Each loader has two steering cylinders, so 80 barrels a year must guide a 100 mm piston through 480 mm of stroke at up to 25 MPa. From the closed end, a cap's spigot enters 16 mm and stops the piston, which is 60 mm long, has its seal in the middle and is turned down to 80 mm for 16 mm at both ends; at the open end a gland enters 60 mm, screwed with M106 × 2 over its outer 30 mm and sealed by an O-ring 48 mm from the mouth. Oil enters through port bosses with 13.8 mm stubs, and must reach the piston at both stops.

Spigot, piston, stroke and gland add up: 16 + 60 + 480 + 60 = 616 mm. Bore 100 and outside 120 mm give a hoop stress of 25 × (60² + 50²) / (60² − 50²) = 139 MPa. It rises locally at the port holes, which the bosses reinforce, so pressure cycling is to be tested.

The 14 mm port holes lie 8 mm beyond each stop. There they face the piston's turned-down ends, so oil gets in at once, and in service the piston's seal never crosses a hole. At assembly, though, it is pushed past the hole near the gland, whose inner edge could cut it if left sharp: that edge is rounded to 1 mm, and is to be polished before the piston goes in. The boss's stub ends 2 mm short of the bore and leaves the rounding free.

The thread lies outside the O-ring and stays dry. A 107 mm relief ends it; the wall left there carries 196 kN at about 85 MPa if the piston is driven against the gland. A chamfer then leads the O-ring into the bore. At 45° it would be too steep and might nick the O-ring and the piston's seal, which stand about 1 mm proud of the bore; it is turned at 20° to the axis over 4 mm, which opens it to 102.9 mm, clear of the O-ring's 102 mm. It ends 38 mm from the mouth, so the O-ring still seals on the full bore.

Cylinder tube of S355 is turned, threaded, drilled and honed. It also welds well to cap and bosses.

The part in CadQuery (millimetres):

```python
"""Steering barrel."""

import math
import cadquery as cq

bore, outside = 100, 120
piston, gland = 60, 60
thread_d, pitch = 106, 2
port_hole = 14
stroke = 480
SPIGOT = 16
LEAD_IN, LEAD_ANGLE = 4, 20  # the chamfer that leads the seals into the bore: its length, and its angle to the axis
EDGE_R = 1  # rounds the port hole's inner edge that the piston's seal passes at assembly; polished

length = SPIGOT + piston + stroke + gland
ports = SPIGOT + 8, length - gland - 8
thread, relief = length - gland / 2, length - gland / 2 - 2 * pitch
lead, last_port = bore + 2 * LEAD_IN * math.tan(math.radians(LEAD_ANGLE)), ports[1]

profile = [
    (bore / 2, 0),
    (outside / 2, 0),
    (outside / 2, length),
    (thread_d / 2 + 1, length),
    (thread_d / 2, length - 1),
    (thread_d / 2, thread),
    (thread_d / 2 + 0.5, thread),
    (thread_d / 2 + 0.5, relief),
    (lead / 2, relief),
    (bore / 2, relief - LEAD_IN),
]

result = (
    cq.Workplane("YZ")  # keeps the seam of the round faces away from the port holes
    .polyline(profile)
    .close()
    .revolve(360, (0, 0), (0, 1))
    .pushPoints([(0, z) for z in ports])
    .circle(port_hole / 2)
    .cutBlind(outside)
    .edges(
        cq.selectors.BoxSelector(
            (0, -port_hole, last_port - port_hole),
            (bore / 2 + EDGE_R, port_hole, last_port + port_hole),
        )
    )
    .fillet(EDGE_R)
)
```
